- Job: close an eye opening in a robot's face. A stereo camera looks out through it and measures distances, so the picture mustn't be distorted.
- Datum: centre of the front surface of this part, which lies against the back of the opening.
- Opening: an ellipse, 38 wide and 60 high. The recess behind it will be shaped to suit this part.
- Camera: its axis is level and stands at 36° to the opening's normal. The nearest edge of the lens barrel is 2.3 behind the datum and must not be touched.
- It should look dark from outside and still let the camera see.
- Indoors, wiped with mild cleaner.
- 40 a year; cheap to replace.

The camera decides this part. A domed eye would bend its rays differently across the picture. A flat, parallel pane only shifts them, here by about 0.4 mm at 36°, and leaves their direction alone.

I cut it by laser from tinted cast acrylic sheet. The sheet's own surfaces stay untouched, so no polishing is needed.

The thickness is 1.5, which leaves 0.8 to the lens barrel. A 3 mm sheet would hit it.

The outline is 42 × 64, so it overlaps the opening by 2 at the sides and at top and bottom. That gives the adhesive a seat outside the camera's view. The corners have a radius of 20, just under half the width, and the pane follows the ellipse loosely with simple arcs. It is symmetrical, and fits either eye.

The model, in build123d:

```python
"""Eye. A flat pane of cast acrylic, which bends none of the camera's rays.
The origin is the centre of its back; z points out of the face, so the brief's datum lies at z = 1.5."""

import math
from types import SimpleNamespace as Sizes
from build123d import *

EYE = Sizes(x=-103, y=62, z=1254, turn=36, width=38, height=60, seat=-2, pane=1.5, ledge=2, dish=(45, 54), dish_at=(0, 14, 14))


def rounded_corner(before, at, after, radius):
    """Start, middle and end of the arc that rounds a corner."""
    a, b = (before - at).normalized(), (after - at).normalized()
    half = math.acos(max(-1, min(1, a.dot(b)))) / 2
    return at + a * (radius / math.tan(half)), at + (a + b).normalized() * (radius / math.sin(half) - radius), at + b * (radius / math.tan(half))


def outline(corners):
    """A face through corners (u, v) or (u, v, radius)."""
    spots = [Vector(*c[:2]) for c in corners]
    runs = [rounded_corner(spots[k - 1], spots[k], spots[(k + 1) % len(spots)], c[2]) if len(c) > 2 else (spots[k],) for k, c in enumerate(corners)]
    edges = []
    for last, run in zip(runs[-1:] + runs, runs):
        edges += [Edge.make_line(last[-1], run[0])] + ([Edge.make_three_point_arc(*run)] if len(run) > 1 else [])
    return Face(Wire(edges))


def prism(corners, plane, start, end):
    return Solid.extrude(plane.offset(start).location * outline(corners), plane.z_dir * (end - start))


def window(width, height, radius, u=0, v=0):
    return [(u + i * width / 2, v + k * height / 2, radius) for i, k in ((-1, -1), (1, -1), (1, 1), (-1, 1))]


def eye_outline(more=0):
    more += EYE.ledge
    return window(EYE.width + 2 * more, EYE.height + 2 * more, EYE.width / 2 + more - 1)


with BuildPart() as eye:
    add(prism(eye_outline(), Plane.XY, 0, EYE.pane))

result = eye.part
```
